Motor electronics close the top of a robot's base like a lid, and the joint lies face up under a daily hosing. The lid's flange is 254 mm square with 15 mm corners, over an opening 214 mm square with 14 mm corners. Eight M5 screws stand at (±118, ±80) and (±80, ±118) mm from the centre, each inside a spacer 8 mm across that holds the faces 2 mm apart. The lid is lifted for service. With one per robot, 150 are needed a year.

Water can stand on this joint, so the seal must be one unbroken ring without corner joints. I cut it in one piece from closed-cell silicone sponge, which soaks up nothing if an edge stays wet. A laser needs no die, which suits 150 a year.

The sheet is 3 mm thick and is squeezed to the 2 mm that the spacers leave. The ring fills the whole land between flange edge and opening, 20 mm wide. Its eight 8 mm holes fit the spacers and leave 5 mm of sponge toward the outside and 7 mm toward the opening, so water that follows a screw still has sponge to cross.

The model, in build123d:

```python
"""Chassis gasket."""

from build123d import *

HATCH = 214
HATCH_RIM = 256
GASKET_T = 3
LIMITER = {4: (7, 4.3), 5: (8, 5.3), 6: (10, 6.4)}  # spacer in each screw hole of a gasket: outside, bore
CHASSIS_SCREWS = [p for a in (-118, 118) for b in (-80, 80) for p in ((a, b), (b, a))]
w = HATCH_RIM - 2
h = HATCH_RIM - 2
r = 15
thick = GASKET_T
hole = LIMITER[5][0]
points = CHASSIS_SCREWS
window = (HATCH, HATCH, 14)

with BuildPart() as piece:
    with BuildSketch():
        RectangleRounded(w, h, r)
        if window:
            RectangleRounded(*window, mode=Mode.SUBTRACT)
        if hole:
            with Locations(*points):
                Circle(hole / 2, mode=Mode.SUBTRACT)
    extrude(amount=thick)

result = piece.part
```
